Two of these carry the moving plate of a pneumatic slide, so 1200 are needed a year. Measured back from the rod's front end, which bottoms in a 12 mm socket 4 mm deep, two 12 mm ball bushes have their centres at 21.8 and 56.3 mm retracted, and 80 mm further back extended; their balls bear over the middle 20 mm. An M6 × 25 screw of class 12.9, tightened to 11 N·m, clamps 5 mm of plate to the rod, and this joint sees up to 9.6 N·m; the rod itself sees 13.3 N·m at the front bush. At the rear, one rod in each pair carries a magnet 3 mm thick on an M3 screw, in front of a wall at 155 mm, with 1.3 mm of overrun. The rod must be held from behind while its M6 screw is tightened.

Balls roll on this rod, so it is cut from hardened, ground h6 shafting. The ends are faced and tapped in the soft core.

Length is set from both sides. Extended, the last loaded balls lie at 146.3 mm. The wall, less magnet and overrun, allows 150.7 mm. I take 150.5 mm. The bending moment gives 13 300 / 170 = 78 MPa in the solid section.

At the front the hole is 6.4 mm wide for the first 8 mm, and only then threaded. With the plate's 5 mm, the screw stretches over 13 mm and so keeps its preload as the faces bed in. At about 7.9 kN the joint opens at 15 N·m, above the 9.6 N·m load.

The rear end has a 5 mm hexagon socket, milled with relieved corners, for a key. The M3 thread lies behind it. Both rods are made alike, so there is one part to stock. A 0.4 × 1 mm taper leads the rear end into the bushes.

The model, in build123d:

```python
"""Guide rod, built along z: its rear end lies on z = 0, and its front end, from which the brief measures, on z = GUIDE_L."""

import math
from build123d import *

PLATE_T = 15.5  # base plate and face plate
BODY_L = 142.5
GAP = 1.5  # between body and face plate, retracted; more than a bumper can give
BODY_FRONT = PLATE_T + BODY_L
FACE_Y = BODY_FRONT + GAP
LEAD = 0.4  # lead-in of holes and shaft ends
PORT_LEAD = 0.2  # lead-in of the screw's hole in the front end
PITCH = {3: 0.5, 4: 0.7, 5: 0.8, 6: 1, 8: 1.25, 12: 1}  # ISO metric coarse; M12 is fine


def core(thread):
    """The tap drill of a thread."""
    return math.ceil(round((thread - PITCH[thread]) * 10, 3)) / 10


SCREW_M = 6
SOCKET_DEPTH = 4  # the rod stands so deep in the face plate
ROD_LEAD = (0.4, 1)  # taper that leads the rear end into the ball bushes: across, along
LIP_LEAD = 0.5  # lead-in of the key's socket
GUIDE_D, GUIDE_PLAY = 12, 0.01  # h6 in H7
GUIDE_Y = 13  # rear end, retracted; extended, it still stands 4 behind the rear bush's loaded balls
GUIDE_L = FACE_Y + SOCKET_DEPTH - GUIDE_Y
GUIDE_CLEAR, GUIDE_STRETCH = 6.4, 8  # ISO 273 fine; the screw runs free so far into the rod, and so keeps its preload when the faces bed in
GUIDE_THREAD, GUIDE_DRILL = 21.5, 24.5
GUIDE_KEY, GUIDE_KEY_DEPTH, GUIDE_KEY_PILOT = 5, 3.5, 5  # a hexagon key in the rear end holds the rod while its screw is turned
KEY_RELIEF_D, KEY_RELIEF_R = 1.5, 2.2  # the socket is milled, so its corners are relieved
MAGNET_SCREW_M = 3
MAGNET_THREAD = 10
MAGNET_DRILL = 12
BOTTOM = (0, 0, -1)


def on(face, points):
    """Locations on a face, with z pointing out of it."""
    return Locations(*[Plane(origin=point, z_dir=face) for point in points])


def hole(*steps, lead=LEAD, point=False):
    """A hole down from z = 0 in steps of (diameter, depth), with a lead-in, and a flat floor or a drill's point."""
    outline, top = [(0, 0), (steps[0][0] / 2 + lead, 0)] if lead else [(0, 0)], -lead
    for d, depth in steps:
        outline += [(d / 2, top), (d / 2, -depth)]
        top = -depth
    outline.append((0, top - point * steps[-1][0] / 2 / math.tan(math.radians(59))))
    with BuildPart() as cutter:
        with BuildSketch(Plane.XZ):
            Polygon(*outline[::-1], align=None)
        revolve(axis=Axis.Z)
    return cutter.part


def tapped(thread, length, depth, lead=LEAD):
    """A thread of that length in a drilled hole of that depth."""
    return hole((thread, length), (core(thread), depth), lead=lead, point=True)


def cut(cutter):
    add(cutter, mode=Mode.SUBTRACT)


r, (drop, run) = (GUIDE_D - GUIDE_PLAY) / 2, ROD_LEAD
with BuildPart() as rod:
    with BuildSketch(Plane.XZ):  # the rear end leads into the ball bushes
        Polygon((0, 0), (r - drop, 0), (r, run), (r, GUIDE_L - LEAD), (r - LEAD, GUIDE_L), (0, GUIDE_L), align=None)
    revolve(axis=Axis.Z)
    with Locations((0, 0, GUIDE_L)):  # the face plate's screw
        cut(hole((GUIDE_CLEAR, GUIDE_STRETCH), lead=PORT_LEAD, point=True))
        cut(tapped(SCREW_M, GUIDE_THREAD, GUIDE_DRILL, 0))
    with on(BOTTOM, [(0, 0, 0)]):  # the key's socket, and the magnet's thread behind it; both rods are alike
        cut(hole((GUIDE_KEY, GUIDE_KEY_PILOT), lead=LIP_LEAD, point=True))
        cut(tapped(MAGNET_SCREW_M, MAGNET_THREAD, MAGNET_DRILL, 0))
    with BuildSketch() as socket:
        RegularPolygon(GUIDE_KEY / 2, 6, major_radius=False)
        with PolarLocations(KEY_RELIEF_R, 6):
            Circle(KEY_RELIEF_D / 2)
    extrude(socket.sketch, amount=GUIDE_KEY_DEPTH, mode=Mode.SUBTRACT)

result = rod.part
```
